- One side of the landing gear of a 154 g quadcopter; owners replace it themselves.
- Datum: the floor, midway between the two sockets; y runs fore and aft.
- Sockets in the body at y = ±45: pockets 8.4 mm across the aircraft and 5.0 mm along it, rounded corners, mouth at z = 66.5, roof at z = 75, narrowing upward by 0.6° a side.
- A 1.7 x 6 mm tapping screw enters each socket from its outer end, along y at z = 71. Its head seats at y = ±49.
- Landing load: 4 N per socket, about ten times the weight shared by four. A 0.3 m drop onto a hard floor must also be survived.
- Floors may be carpet, grass or tiles.
- 200,000 a year.

The skid has to reach 66 mm down, weigh little and give in a hard landing. I mould it in PP, flat in its own plane, so that the mould parts along it, with a side pin for each screw's hole.

Two legs run into one rail. The rail is an oval 4 mm wide and 3 mm high, and turns up into the legs on a 9 mm radius, so it slides over carpet and grass. The feet stand at y = ±53, wider than the sockets, for a longer base. Each leg widens from 4 to 7.4 mm toward the body.

With 4 N entering at the end of the flat rail, 9 mm from the leg, the 4 by 3 mm section sees 36 / 3.5 = 10 MPa, which PP takes. The drop remains to be tested.

Each tenon is 8.24 by 4.84 mm, 0.08 mm clear on each side, and tapers with its pocket. A 1.3 mm pilot hole runs through it, and the screw holds in about 4.4 mm of plastic.

The model, in CadQuery:

```python
"""Skid."""

import math
import cadquery as cq

BIG = 1.7  # tapping screws
PILOT = {BIG: 1.3}
LEG_Y = 45
FOOT_Y = 53
FOOT_R = 9
SOCKET_W, SOCKET_T, SOCKET_LOW, SOCKET_ROOF, LEG_SCREW_Z = 10.4, 7, 66.5, 75, 71
LEG_W, LEG_T, RAIL_W, RAIL_T = 7.4, 3, 4, 3


def leg_section(inset, low, high):
    """The leg's tenon, inset from the socket."""
    outline = (
        cq.Sketch()
        .rect(SOCKET_W - 2 * inset, SOCKET_T - 2 * inset)
        .vertices()
        .fillet(SOCKET_T / 2 - inset - 0.3)
    )
    return (
        cq.Workplane("XY", origin=(0, LEG_Y, low))
        .placeSketch(outline)
        .extrude(high - low, taper=0.6)
    )


def make_skid():
    """Two oval legs that taper into one rail."""
    bend_y, bend_z = FOOT_Y - FOOT_R, FOOT_R + RAIL_T / 2
    rows = []
    for f in (k / 6 for k in range(7)):  # from the foot up into the socket
        z, bow = bend_z + f * (SOCKET_LOW + 1 - bend_z), (FOOT_Y - LEG_Y) * f * f
        w = RAIL_W + (LEG_W - RAIL_W) * math.sin(f * math.pi / 2)
        t = RAIL_T + (LEG_T - RAIL_T) * f
        rows.append(cq.Workplane("XY", origin=(0, FOOT_Y - bow, z)).ellipse(w / 2, t / 2).val())
    leg = cq.Workplane(obj=cq.Solid.makeLoft(rows))

    bend = (
        cq.Workplane("XY", origin=(0, FOOT_Y, bend_z))
        .ellipse(RAIL_W / 2, RAIL_T / 2)
        .revolve(90, (0, -FOOT_R, 0), (-1, -FOOT_R, 0))
    )

    # the tenon
    tenon = (
        cq.Workplane("YZ", origin=(0, LEG_Y, (SOCKET_LOW + SOCKET_ROOF) / 2))
        .rect(SOCKET_T, SOCKET_ROOF - SOCKET_LOW)
        .extrude(SOCKET_W / 2, both=True, taper=0.6)
        .intersect(leg_section(1.08, SOCKET_LOW - 0.1, SOCKET_ROOF + 0.1))
    )
    tenon_hole = (
        cq.Workplane("XZ", origin=(0, LEG_Y + SOCKET_T / 2, LEG_SCREW_Z))
        .circle(PILOT[BIG] / 2)
        .extrude(SOCKET_T)
    )
    leg = leg.union(bend).union(tenon).cut(tenon_hole)

    rail = (
        cq.Workplane("XZ", origin=(0, 0, RAIL_T / 2))
        .ellipse(RAIL_W / 2, RAIL_T / 2)
        .extrude(bend_y, both=True)
    )
    return rail.union(leg).union(leg.mirror("XZ"))


result = make_skid()
```
